- Needed: 80 a year, one for each end of a pipe positioner's bed.
- It closes the frame between two long hollow beams, 101.6 mm wide and 152.4 mm high, whose inner faces are 696.8 mm apart.
- Datum: the beams' lower faces and end faces.
- On top, at one end of the bed, lies the 25.4 mm sole plate of a headstock, level with the beams' upper faces.
- A thin cover plate closes the bed's end, flat across the beams' end faces.
- The deck plates start 101.6 mm in from the end.
- Load: the headstock turns pipe with up to 1,190 N m about the bed's long axis. That pushes one beam down and lifts the other, with their middles 798 mm apart.
- Indoor workshop, painted.

The turning torque makes a pair of forces on the beams of 1,190 / 0.798 = 1.5 kN, one up and one down. The end beam must stop them from moving against each other. Taken as fixed at both ends, it bends with 1.5 × 0.697 / 2 = 0.52 kN m.

I use a hollow section of 101.6 × 152.4 mm with a 6.35 mm wall, standing upright. Its modulus is about 123,000 mm³, so the stress is only 4 MPa. The full height matters for other reasons: the top supports the headstock's sole between the beams, the outer face backs the cover plate, and the upright welds run over the whole flat of the beams' sides. The 101.6 mm width ends where the deck starts.

That flat is 133 mm high, as the long beams' corners are rounded to 9.5 mm. The end beam's top and bottom walls end over the rounding, and get no fillet weld. Its outer upright joints lie flush with the beams' end faces, so their welds are ground flat for the cover plate. The inner upright weld at each end is enough by itself: with a 4 mm throat its modulus is 4 × 133² / 6 = 11,800 mm³, and the stress 44 MPa.

It is S235, sawn square to 696.8 mm, with no holes. Welding will move the frame more than a sawn end does, so finer machining here would gain nothing.

CAD program (CadQuery, mm):

```python
"""Bed end beam. x runs from one long beam to the other, and the origin is the middle of a sawn end.
The long beams' lower faces lie at z = -76.2, and their end faces at y = 50.8 or, at the bed's other end, -50.8."""

import cadquery as cq

TUBE_WALL = 6.35
BEAM_W = 101.6
BEAM_H = 152.4
BED_W = 900

wide = BEAM_W
high = BEAM_H
long = BED_W - 2 * BEAM_W
wall = TUBE_WALL
corner = 1.5 * TUBE_WALL

bore = (
    cq.Workplane("YZ")
    .rect(wide - 2 * wall, high - 2 * wall)
    .extrude(long)
    .edges("|X")
    .fillet(corner - wall)
)

tube = (
    cq.Workplane("YZ")
    .rect(wide, high)
    .extrude(long)
    .edges("|X")
    .fillet(corner)
    .cut(bore)
)

result = tube
```
